The thigh of a walking toy robot is a hollow white shell that swings on the hip and carries the knee. It splits into an inner and an outer half; this is the outer half of the right one.

Datum: the hip axis at the leg's middle; x outward, y back, z up.

- Hip shaft: 4 mm, fixed, along x. The thigh swings 13.4 degrees each way on it.
- Knee: a round pillar of the boot, 8.6 mm across, at z = -73. The boot's slot there is 30.6 mm wide, between barrels 27 mm across.
- The halves meet on a plane through x = 0 at the knee and x = -8 at the hip.
- The inner half brings 2.6 mm tapping screws at (y, z) = (0, 9.2), (-9, -14) and (-1, -50). Its pillars meet this half's at x = -2, 0 and 0.
- A steel link, its outer face at x = -10.4, runs down at y = 11 and must not wander outward. Its lower pin, 3 mm, is fixed in the boot 11 mm behind the knee's axis and crosses the knuckle.
- The foot motor's lead runs down inside and leaves through the underside of the knuckle.
- An oval cap, 30 by 39 mm, is bonded on outside, centred at x = 17, z = -8 and tilted 14 degrees. Its 3 mm peg sits at z = -19.
- A trim plate is bonded on in front. Its two pegs, halves of 3 mm rounds, lie in the seam at z = -42 and -58.
- A child may push the foot with 20 N.
- 100,000 a year.

This half is the visible side, so it has the screw bosses, and the heads stay on the inner half. It is an ABS moulding with 2 mm walls that draws straight outward.

The hip runs in a 4.1 mm bore through a 7 mm boss, which starts 8 mm outside the leg's middle. Placed that far out, it gives the thigh a wide stance on the shaft against sideways wobble. At the knee an 8.8 mm bore turns directly on the boot's pillar, so no separate pin is needed. The knuckle round it is 26 mm across and ends 14.9 mm from the middle, 0.4 mm inside the boot's slot.

Two slim pillars reach across the parting and stop 0.3 mm from the link, which keeps it in its lane. Outside, a flat tilted by 14 degrees seats the cap, and a 3.2 mm hole takes its peg.

The part in CadQuery (millimetres):

```python
"""Right thigh outer. It is built as the left one, with x outward, and mirrored at the end: in the result, outward is -x."""

from math import cos, hypot, radians, sin, tan
import cadquery as cq

THIGH = 73
WALL = 2
DRAFT = 1  # of ribs, pillars and seats
LEAN = 0.035  # of the skins at their seams: 2 degrees
SEAM = 0.02  # each rim stops short of the parting, so that the screws draw the pillars tight
PILOT = 2.1
PILOT_DEPTH = 18
BOSS_D = 5.4
THIGH_ROWS = [(-73, -29, 19, 23, 25, 19, 11, 17, 8), (-56, -26.5, 20, 24, 23, 15, 11, 16, 9), (-40, -25.5, 22, 24, 26, 15, 11, 15, 11),
              (-27, -25.5, 23, 25.5, 29.5, 17, 11, 15, 12), (-14, -24.5, 23, 23, 29, 16, 10, 14, 11), (0, -22, 21, 18, 27, 13, 7, 12, 7),
              (11, -15.5, 15, 15, 23, 11, 5, 11, 5), (16, -7, 7, 12, 17, 9, 2.5, 9, 2.5)]
THIGH_RAKE = 0.11  # the thigh's seam leans inward toward the hip
SECTIONS = 10  # steps of the loft between two rows
X, Y, Z = cq.Vector(1, 0, 0), cq.Vector(0, 1, 0), cq.Vector(0, 0, 1)
BOTH = (1, -1)


def taper(length, draft=DRAFT):
    """What a diameter loses over that length."""
    return 2 * abs(length) * tan(radians(draft))


def ring(at, *profile):
    """A closed profile of (diameter, height), revolved about the line from at along x."""
    points = [(h, d / 2) for d, h in profile]
    return cq.Workplane("XY", origin=at).polyline(points).close().revolve(360, (0, 0, 0), (1, 0, 0))


def turned(at, *profile):
    return ring(at, (0, profile[0][1]), *profile, (0, profile[-1][1]))


def peg(at, d, length, draft=DRAFT):
    """A round feature that narrows by its draft; a negative draft widens it."""
    return turned(at, (d, 0), (d - 2 * length * tan(radians(draft)), length))


def brick(x0, x1, y0, y1, z0, z1):
    return cq.Workplane("XY").box(x1 - x0, y1 - y0, z1 - z0, centered=False).translate((x0, y0, z0))


def behind(way, at=(0, 0, 0), gap=SEAM):
    """All that lies behind a parting, for the half that faces along way."""
    plane = cq.Plane(cq.Vector(at) + way.normalized() * gap, Y, way)
    return cq.Workplane(plane).rect(400, 400).extrude(-100)


def boss(at, length=30, d=BOSS_D, pilot=PILOT):
    """The pillar that a screw taps into, cored toward the wall."""
    depth, mouth = min(length - 0.5, PILOT_DEPTH), pilot + 0.05
    return ring(at, (0, length), (0, depth), (mouth - taper(depth), depth), (mouth, 0.3), (pilot + 0.5, 0), (d - 0.5, 0), (d, 0.3), (d + taper(length), length))


def faceted(row, sag=(1.5, 1.5), crown=0.6, bulge=0.06, lean=LEAN):
    """Half a section for each side of the seam: a flat, a bevel, a crowned flank, a bevel and a flat. Every second point is an arc's handle."""
    place, v0, v1, low, high, flat0, bevel0, flat1, bevel1 = row

    def swell(a, b):
        return (a[0] + b[0]) / 2 + bulge * (b[1] - a[1]), (a[1] + b[1]) / 2 - bulge * (b[0] - a[0])

    sides = []
    for way, depth in ((1, high), (-1, low)):
        share = depth / ((low + high) / 2)
        f0, f1, w = flat0 * share, flat1 * share, depth - crown
        a, b, c, d = (f0, v0 + sag[0]), (w, v0 + bevel0), (w, v1 - bevel1), (f1, v1 - sag[1])
        points = [(0, v0), (0.6 * f0, v0 + 0.6 * f0 * lean), a, swell(a, b), b, (w + 2 * crown, (b[1] + c[1]) / 2), c, swell(c, d), d,
                  (0.6 * f1, v1 - 0.6 * f1 * lean), (0, v1)]
        sides.append([cq.Vector(way * u, v, place) for u, v in points])
    return sides[0][:-1] + sides[1][:0:-1]


def eased(rows, creases):
    """The rows with two handle rows between each pair, on curves that never overshoot and that break at the creases."""
    steps = [hypot(b[0] - a[0], max(abs(q - p) for p, q in zip(a[1:5], b[1:5]))) for a, b in zip(rows, rows[1:])]
    rates = [[(q - p) / h for p, q in zip(a, b)] for a, b, h in zip(rows, rows[1:], steps)]

    def slope(k, span):
        if k in (0, len(rows) - 1) or rows[k][0] in creases:
            other = 2 * span + 1 - k
            if other in (0, len(rows) - 1) or rows[other][0] in creases:
                return rates[span]
            return [1.5 * r - s / 2 for r, s in zip(rates[span], slope(other, span))]
        return [(p + q) / 2 if i == 0 else 2 * p * q / (p + q) if p * q > 0 else 0 for i, (p, q) in enumerate(zip(rates[k - 1], rates[k]))]

    out = [rows[0]]
    for k, h in enumerate(steps):
        out += [[v + s * h / 3 for v, s in zip(rows[k], slope(k, k))], [v - s * h / 3 for v, s in zip(rows[k + 1], slope(k + 1, k))], rows[k + 1]]
    return out


def arcs(row):
    """The edges of a section, each through two points and the handle between them."""
    return [cq.Edge.makeBezier(row[j:j + 3]) for j in range(0, len(row) - 1, 2)]


def band(rows):
    """The side faces of a loft along the cubic curves that four rows of handles define."""
    sections = []
    for k in range(SECTIONS + 1):
        t = k / SECTIONS
        weights = ((1 - t) ** 3, 3 * t * (1 - t) ** 2, 3 * t ** 2 * (1 - t), t ** 3)
        points = [sum((p * w for p, w in zip(column, weights)), cq.Vector()) for column in zip(*rows)]
        sections.append(cq.Wire.assembleEdges(arcs(points)))
    return [f for f in cq.Solid.makeLoft(sections).Faces() if len(f.Edges()) == 4]


def thigh_skin(wall=0):
    """A solid lofted through the thigh's rows, less wall all round. Its ends fall away from the seam."""
    rows = THIGH_ROWS
    net = [faceted(r) for r in eased(rows, (-27,))]
    n, m = len(net), len(net[0])
    for i in range(3):
        net[i] = [p + Z * (abs(p.x) * LEAN * (1 - i / 3)) for p in net[i]]
        net[-1 - i] = [p - Z * (abs(p.x) * LEAN * (1 - i / 3)) for p in net[-1 - i]]

    def set_in(i, j):
        p, normals = net[i][j], []
        for di in (d for d in BOTH if 0 <= i + d < n):
            normals += [((net[i + di][j] - p).cross(net[i][(j + dj) % m] - p) * (di * dj)).normalized() for dj in BOTH]
        end = 0 if i == 0 else 1 if i == n - 1 else None
        if end is not None:
            side = 1 if p.x > 0 else -1 if p.x < 0 else 0
            normals += [cq.Vector(-LEAN * side, 0, 1 - 2 * end).normalized()] * 2
        mean = sum(normals, cq.Vector()).normalized()
        a, b, c = (sum((v * v.dot(e) for v in normals), e * 0.02) for e in (X, Y, Z))
        aim = (sum(normals, cq.Vector()) + mean * 0.02) * wall
        q = p + cq.Vector(aim.dot(b.cross(c)), aim.dot(c.cross(a)), aim.dot(a.cross(b))) * (1 / a.dot(b.cross(c)))
        u = 0 if j in (0, m // 2) else q.x
        return cq.Vector(u, q.y, q.z if end is None else rows[-end][0] + (1 - 2 * end) * (wall * hypot(1, LEAN) + abs(u) * LEAN))

    if wall:
        net = [[set_in(i, j) for j in range(m)] for i in range(n)]
    net = [[cq.Vector(p.x - THIGH_RAKE * (p.z + THIGH), p.y, p.z) for p in row + row[:1]] for row in net]
    faces = [face for i in range(0, n - 1, 3) for face in band(net[i:i + 4])]
    for row in (net[0], net[-1]):
        edges = arcs(row)
        ridge, half = cq.Edge.makeLine(row[0], row[m // 2]), len(edges) // 2
        faces += [cq.Face.makeFromWires(cq.Wire.assembleEdges([*part, ridge])) for part in (edges[:half], edges[half:])]
    return cq.Workplane(obj=cq.Solid.makeSolid(cq.Shell.makeShell(faces)))


def hub(at, d, face, start, end, wall=0):
    """A joint's barrel across the limb: d wide at the seam, and bevelled from start down to a face at end."""
    rim, cap = d - 2 * wall, face - 1.2 * wall
    bend, reach = start - 0.4 * wall, end - wall
    return turned(at, (cap, -reach), (rim - taper(bend, 1.5), -bend), (rim, 0), (rim - taper(bend, 1.5), bend), (cap, reach))


HIP_SHAFT_D = 4
LINK_BACK = 11
LINK_X = -12.4
LINK_T = 2
PIVOT_PLAY = 0.1
KNEE_BORE = 8.8
KNEE_R, KNEE_HALF = 13, 15
THIGH_SCREWS = [(-2, 0, 9.2), (0, -9, -14), (0, -1, -50)]
CAP_PLANE = cq.Plane((17, 0, -8), (0, 1, 0), (cos(radians(14)), 0, sin(radians(14))))
CAP_PEGS = [(0, -19)]
THIGH_PEGS = (-42, -58)
TRIM_PEG = 3


def knee_notch(grow):
    return peg((KNEE_HALF - grow, 0, -THIGH), 2 * (KNEE_R + 1.8 + grow), 20, -2)


def cap_seat(grow, low):
    return behind(-CAP_PLANE.zDir, CAP_PLANE.origin, grow).intersect(brick(0, 40, -40, 40, low, 30))


def thigh_body():
    return (
        thigh_skin()
        .cut(knee_notch(0))
        .cut(cap_seat(0, -34))
        .union(hub((0, 0, -THIGH), 2 * KNEE_R, 2 * KNEE_R - 1.2, KNEE_HALF - 0.5, KNEE_HALF - 0.1))
    )


def thigh_room():
    opening = [(-4.5, -5), (-4.5, -16), (24, -16), (24, 5), (0, 5)]
    return (
        thigh_skin(WALL)
        .cut(knee_notch(WALL))
        .cut(cap_seat(WALL, -36))
        .union(hub((0, 0, -THIGH), 2 * KNEE_R, 2 * KNEE_R - 2, KNEE_HALF - 2, KNEE_HALF - 0.2, WALL))
        .union(cq.Workplane("YZ", origin=(0, 0, -THIGH)).polyline(opening).close().extrude(12.9, both=True, taper=DRAFT))
    )


def make_left_thigh_outer():
    outside = thigh_body()
    for y, z in CAP_PEGS:
        outside = outside.cut(peg((10, y, z), TRIM_PEG + 0.2, 14, 0))

    inside = thigh_room().union(behind(cq.Vector(1, 0, THIGH_RAKE), (0, 0, -THIGH)))
    for p in THIGH_SCREWS:
        inside = inside.cut(boss(p))
    inside = inside.cut(peg((8, 0, 0), 7, 12, -DRAFT))  # hip bearing
    for z in (-12, -54):
        inside = inside.cut(peg((LINK_X + LINK_T + 0.3, LINK_BACK, z), 2.6, 40, -0.55))  # they guide the link
    inside = (
        inside
        .union(peg((0, 0, 0), HIP_SHAFT_D + PIVOT_PLAY, 25, 0))
        .union(peg((0, 0, -THIGH), KNEE_BORE, 16, 0))
        .union(brick(10, 15.5, 8.4, 15, -THIGH - 4.8, -THIGH + 4.8))
    )
    r = TRIM_PEG / 2 + 0.1
    notch = (  # it opens toward the seam and takes the plate's peg
        cq.Workplane("XZ", origin=(0, -21, 0))
        .polyline([(r, -r), (r, r), (-r, r + 0.05), (-r, -r - 0.05)])
        .close()
        .extrude(11)
        .edges("|Y and >X")
        .fillet(r - 0.1)
    )
    for z in THIGH_PEGS:
        inside = inside.union(notch.translate((-THIGH_RAKE * (z + THIGH), 0, z)))
    return outside.cut(inside)


piece = make_left_thigh_outer()

result = piece.mirror("YZ")
```
